Eight flexible tubes leave a moving arm in high loops, and each needs a fixed point to start from. Design that fixed point. Zero is the top of a 3 mm sheet shelf with 8.4 mm holes in a row, 16 mm apart. Under the sheet lies a 10 mm thick bar with M8 x 1 threads in line with the holes.

The tube's 5 mm support sleeve must end 115 mm above the shelf. From there a 2 mm tube and a 1 mm coax go down together and come out below the bar. The loop tugs sideways at the top with perhaps 3 N as the arm works, many times an hour. It mustn't chafe the tube. Water may drip on it. Eight per machine means 2,400 a year.

The post is a tall tube with a threaded foot, so it is turned from acetal bar. Acetal is smooth against the tubing, ignores water and cuts cleanly.

The body is 14 mm in diameter, which leaves 2 mm between neighbours at 16 mm pitch, and 122 mm high. A 4 mm bore runs right through. The 2 mm tube and 1 mm coax lie side by side in it, and the 5 mm sleeve rests on its rim, at the bottom of a socket 5 mm in diameter and 7 mm deep. Without the socket nothing would hold the sleeve there: it overlaps the rim by only 0.5 mm all round, so the sideways tug could push it off and rub the tube on the bore's edge. The socket takes the top 7 mm of the body, so the sleeve ends 115 mm above the shelf.

The foot is an M8 x 1 stud 14 mm long: 3 mm through the sheet, 10 mm in the bar and 1 mm beyond. A 6.7 mm relief under the shoulder lets the post seat flat and clamp the sheet.

That relief is the weakest section. Ignoring the help from the shoulder, 3 N x 122 mm = 366 N mm over 25.8 mm³ gives 14 MPa. The tug comes many times an hour, so the limit is acetal's fatigue strength of roughly 25 MPa, not the 65 MPa or so that it bears once. The post holds, with a margin of about 1.8.

The part in build123d (millimetres):

```python
"""Tubing post."""

from build123d import *

UP = Vector(0, 0, 1)
CUT = Mode.SUBTRACT
POST_L = 115  # from the shelf to the end of the sleeve
POST_SOCKET = 7
POST_STUD = 14


def aim(point, normal, x_dir=None):
    return Plane(origin=point, x_dir=x_dir, z_dir=normal).location


def turned(start, *steps, mode=Mode.ADD):
    """A stepped round about z; each step is (diameter, the z at which it ends)."""
    outline = [(0, start)]
    for d, z in steps:
        outline += [(d / 2, outline[-1][1]), (d / 2, z)]
    spun(outline + [(0, z)], mode)


def spun(outline, mode=Mode.ADD):
    with BuildSketch(Plane.XZ) as sketch:
        Polygon(*outline, align=None)
    revolve(sketch.sketch, Axis.Z, mode=mode)


def drill(d, depth, normal, points):
    with Locations(*[aim(p, normal) for p in points]):
        Cylinder(d / 2, depth, align=(Align.CENTER, Align.CENTER, Align.MAX), mode=CUT)


with BuildPart() as p:
    turned(-POST_STUD, (8, -2), (6.7, 0), (14, POST_L + POST_SOCKET))
    drill(4, POST_L + POST_STUD, UP, [(0, 0, POST_L)])
    drill(5, POST_SOCKET, UP, [(0, 0, POST_L + POST_SOCKET)])  # holds the support sleeve against the sideways tug

result = p.part
```
